- Front half of a handheld gas detector's case; holds display, keys and circuit board. 50,000 a year.
- Datum: X from the centre line, Y from the case's foot, Z forward from the parting.
- Outside: 1.6 mm rubber skin, leaving display and keys bare. Over it the case is 53 mm wide at Y 37 and 61 mm above Y 78.
- Board: face at Z 3.6; 2.2 mm screws at (±13.5, 38), (±8.5, 122).
- Rear shell: 2.2 mm screws at (±13, 11.5), (±19.5, 122), through 5 mm sockets from Z −1.5 to −3.5. Lower sockets are 0.6 mm longer in Y.
- Window: 45 × 39.5 × 2 mm, centre Y 97.8, back at Z 11; 39 × 31 mm visible.
- Keys: 8 × 7 mm at (0, 67), (±12, 67), (±9, 56); power key at (0, 38.6). Their 1 mm mat needs clamping on the board.
- Top end, Y 129.5: hooks at X ±13.7, ±24.4 grip a 2 mm wall, 80 N each. The probe's harness, four 0.9 mm wires, passes through this wall at X 0, on the parting.

One piece has to place window, keys, board and rear shell, 50,000 times a year, so it is injection moulded in ABS with 2 mm walls and drafted sides.

Two panels, one round the display and keys and one near the foot, stand 0.8 mm above the rest and give the rubber an edge to stop at. The window lies under a ledge 1.2 mm thick. Key holes are 0.2 mm larger than the keys all round. Four ribs end 0.8 mm above the board and so squeeze the 1 mm mat by 0.2 mm.

Screw bosses are 5 mm across with 1.75 mm pilots, in which the 2.2 mm screws form their own threads. The four for the rear shell run on to Z −3.5 and enter its sockets as dowels. A 1.2 mm lip covers the seam. At the foot it is set back 0.3 mm, to leave the slotted sockets their play.

The slots in the end wall open at the parting, so the hooks slide in from behind.

CAD program (CadQuery, mm):

```python
"""Front shell."""

import math
import cadquery as cq

WALL, SKIN, STEP, DRAFT = 2, 1.6, 0.8, 1.5  # ABS, TPE, height of the red panels in the TPE
BOTTOM = 4.2
SEAM = 129.5
RAMP = (72, 78)  # the slope from the keys up to the display
HEAD_FACE, KEY_FACE = 14.2, 11
DEEP = HEAD_FACE + STEP
ROWS = [(0, 22.5, 9.5, 4), (4, 26, 12.5, 5.3), (31.5, 28, 12.5, 5.3), (37, 26.7, 11.8, 4.7), (50, 27.1, 11.8, 4.8),
        (61, 27.8, 11.8, 4.8), (RAMP[0], 28.8, 11.8, 4.8), (RAMP[1], 30.7, DEEP, 5.3), (SEAM + 1, 30.7, DEEP, 5.3)]
UPPER_PANEL = [(14.8, 48.5, 4), (21.3, RAMP[0], 0), (23.8, RAMP[1], 0), (23.8, 121.8, 2)]
LOWER_PANEL = [(18.9, 6.2, 0.6), (21.4, 35.8, 0.6), (17, 37.9, 0.6), (14.2, 29.9, 7.5)]
LIP, LAND = 1.2, 0.95  # the front shell's lip, and the rear shell's rim outside it
PILOT = 1.75
BOSS = 5
FOOT_SCREWS, TOP_SCREWS = [[(-x, y), (x, y)] for x, y in ((13, 11.5), (19.5, 122))]
CASE_SCREWS = FOOT_SCREWS + TOP_SCREWS
BOSS_END = 1.5
DOWEL = 2
RIB = 1.2
FOOT_SLOT = 0.6  # the upper dowels set the shells' ends in line; the lower ones and their screws lie in slots, so much longer than wide
HEAD_IN, KEY_IN = HEAD_FACE - STEP - WALL, KEY_FACE - STEP - WALL
DISPLAY_Y, OPENING, PANE, PANE_Z = 97.8, (39, 31), (45, 39.5, 2), 11
KEY_ROWS = (67.1, 56.1)
KEY_HEIGHT = 7
KEY_PLAY = 0.2
KEY_SPANS = [(-3.8, 3.8, 0, 0), (8, 16.1, 0.8, 0), (4.8, 13, 0.8, 1)]  # from x, to x, slant of the outer side, row
POWER_Y = 38.6
POWER_KEY = [(4.6, POWER_Y - 4.1, 2), (6.9, POWER_Y + 4.1, 2)]
MAT = 1
MAT_RIBS = [(34, 72.8), (32, sum(KEY_ROWS) / 2), (28, 50.4), (14, 32)]  # length, y
MAT_SQUEEZE = 0.2
BOARD, BOARD_Z = 1.6, 2
BOARD_TOP = BOARD_Z + BOARD
BOARD_SCREWS = [(s * x, y) for x, y in ((13.5, 38), (8.5, 122)) for s in (-1, 1)]
HOOKS = [s * x for x in (13.7, 24.4) for s in (-1, 1)]
HOOK = 2
HOOK_NECK = 7
LEAN = math.tan(math.radians(DRAFT))


def level(z):
    return cq.Workplane("XY", origin=(0, 0, z))


def station(y):
    return cq.Workplane("XZ", origin=(0, y, 0))


def both(half):
    return half + [(-x, y, r) for x, y, r in reversed(half)]


def outline(workplane, corners, grow=0):
    """A polygon with rounded corners, grown all round."""
    points = [cq.Vector(x, y, 0) for x, y, _ in corners]
    normals = [(b - a).normalized().cross(cq.Vector(0, 0, 1)) for a, b in zip(points[-1:] + points, points)]
    turns = list(zip(normals, normals[1:] + normals))
    bends = []
    for p, (m, n), (*_, r) in zip(points, turns, corners):
        out = (m + n) * (1 / (1 + m.dot(n)))
        r = math.copysign(r, m.cross(n).z)  # negative in a hollow corner
        if r:
            center = p - out * r
            bend = [center + v * (r + grow) for v in (m, (m + n).normalized(), n)]
        else:
            bend = [p + out * grow]
        bends.append([(v.x, v.y) for v in bend])
    path = workplane.moveTo(*bends[-1][-1])
    for start, *arc in bends:
        path = path.lineTo(*start)
        if arc:
            path = path.threePointArc(*arc)
    return path.close().val()


def stack(corners, *layers):
    """A ruled solid through layers (z, growth) of one outline."""
    wires = [outline(level(z), corners, grow) for z, grow in layers]
    return cq.Workplane(obj=cq.Solid.makeLoft(wires, True))


def hull(rows, inset=0):
    """Half of the case's body above the parting, with bevelled and blended sides."""
    wires = []
    for y, half, high, bevel in rows:
        w, h, b = half - inset, high - inset, bevel - 0.6 * inset
        wires.append(outline(station(y), both([(w, 0, 0), (w - LEAN * (h - b), h - b, 3), (w - b, h, 3)])))
    return cq.Workplane(obj=cq.Solid.makeLoft(wires, True))


def between(part, y0, y1):
    """Cuts both ends with draft."""
    low, high = -1, 20
    span = (
        cq.Workplane("YZ")
        .polyline([(y0 + low * LEAN / 2, low), (y1 - low * LEAN / 2, low),
                   (y1 - high * LEAN / 2, high), (y0 + high * LEAN / 2, high)])
        .close()
        .extrude(40, both=True)
    )
    return part.intersect(span)


def face_at(y):
    return KEY_FACE + (HEAD_FACE - KEY_FACE) * min(max((y - RAMP[0]) / (RAMP[1] - RAMP[0]), 0), 1)


def shell_rows():
    return [(y, half, face_at(y) + STEP, bevel) for y, half, _, bevel in ROWS[1:]]


def room(depth=WALL):
    return between(hull(shell_rows(), SKIN + depth), BOTTOM + depth, SEAM - depth)


def rim(depth, end=SEAM - 4, start=BOTTOM):
    """The outline at the parting, so far inside the shell's outer face."""
    rows = [(start + depth, ROWS[1][1] + depth / 14), *[row[:2] for row in ROWS[2:-1]], (end, ROWS[-1][1])]
    return both([(half - SKIN - depth, y, 0) for y, half in rows])


def key_outlines():
    keys = []
    for x0, x1, slant, row in KEY_SPANS:
        y0, y1 = KEY_ROWS[row] - KEY_HEIGHT / 2, KEY_ROWS[row] + KEY_HEIGHT / 2
        corners = [(x1 - slant, y0, 1.4), (x1 + slant, y1, 1.4), (x0, y1, 1.4), (x0, y0, 1.4)]
        keys += [corners, both(corners)[4:]][:2 if slant else 1]
    return keys


KEYS = key_outlines()


def box(width, length, y, r=0, x=0):
    return [(x + u * width / 2, y + v * length / 2, r) for u, v in ((1, -1), (1, 1), (-1, 1), (-1, -1))]


def post(x, y, d, z0, z1, taper=0.5):
    """A drafted cylinder, d across at z0 and narrower toward z1."""
    height = abs(z1 - z0)
    end = d / 2 - height * math.tan(math.radians(taper))
    return cq.Workplane(obj=cq.Solid.makeCone(
        d / 2, end, height, cq.Vector(x, y, z0), cq.Vector(0, 0, math.copysign(1, z1 - z0))))


def shell_blank():
    """A shell before it is hollowed: the body under the grip, and the panels that stand up through it."""
    blank = hull(shell_rows(), SKIN)
    face = (
        cq.Workplane("YZ")
        .polyline([(0, 5), (SEAM, 5), (SEAM, HEAD_FACE), (RAMP[1], HEAD_FACE), (RAMP[0], KEY_FACE), (0, KEY_FACE)])
        .close()
        .extrude(30, both=True)
    )
    for panel in (UPPER_PANEL, LOWER_PANEL):
        blank = blank.union(stack(both(panel), (KEY_IN, 0.3), (DEEP, 0.2)).intersect(face))
    return between(blank, BOTTOM, SEAM)


def end_notch():
    """The ways through the end wall for the harness and the cap's hooks."""
    profile = (
        cq.Sketch()
        .trapezoid(14, 10, 75)
        .push([(x, 0) for x in HOOKS])
        .trapezoid(HOOK + 0.85, 2 * HOOK_NECK + 0.1, 89)
        .reset()
    )
    return station(SEAM + 1).placeSketch(profile).extrude(WALL + 2)


def boss_ribs():
    """They tie the upper bosses to the walls."""
    ribs = cq.Workplane()
    for x, y in TOP_SCREWS:
        for rib in (box(RIB, 6, y + 3, 0, x), box(8, RIB, y, 0, x + math.copysign(4, x))):
            ribs = ribs.union(stack(rib, (BOSS_END, -0.1), (HEAD_IN + 0.5, 0)))
    return ribs.intersect(room(WALL - 0.4))


def make_front_shell():
    shell = shell_blank().cut(room())
    # Lip, set back at the foot by the play of the slots
    lip = stack(rim(LAND + 0.1, start=BOTTOM + FOOT_SLOT / 2), (-LIP, 0), (0, 0))
    shell = shell.union(lip.cut(stack(rim(WALL - 0.03, SEAM), (-LIP, 0), (0, 0))))
    shell = shell.cut(end_notch())
    # Ribs that clamp the keypad, and screw bosses
    for width, y in MAT_RIBS:
        shell = shell.union(stack(box(width, 1, y), (BOARD_TOP + MAT - MAT_SQUEEZE, 0), (face_at(y) - STEP - 1, 0.08)))
    shell = shell.union(boss_ribs())
    for places, z in ((CASE_SCREWS, -BOSS_END - DOWEL), (BOARD_SCREWS, BOARD_TOP)):
        for x, y in places:
            shell = shell.union(post(x, y, BOSS, face_at(y) - STEP - 1, z))
            shell = shell.cut(post(x, y, PILOT, z, face_at(y) - STEP - 1.2))
    # Window and key holes
    shell = shell.cut(stack(box(*OPENING, DISPLAY_Y, 0.6), (PANE_Z, 0), (PANE_Z + PANE[2] + 0.2, 0), (DEEP, 1.8)))
    shell = shell.cut(stack(box(*PANE[:2], DISPLAY_Y, 1), (HEAD_IN - 0.5, 0.2), (PANE_Z + PANE[2], 0.2)))
    for key in KEYS:
        shell = shell.cut(stack(key, (KEY_IN - 0.1, KEY_PLAY), (KEY_FACE - 0.5, KEY_PLAY), (KEY_FACE + 0.2, KEY_PLAY + 0.8)))
    return shell.cut(stack(both(POWER_KEY), (KEY_IN - 0.1, KEY_PLAY), (KEY_FACE, KEY_PLAY)))


result = make_front_shell()
```
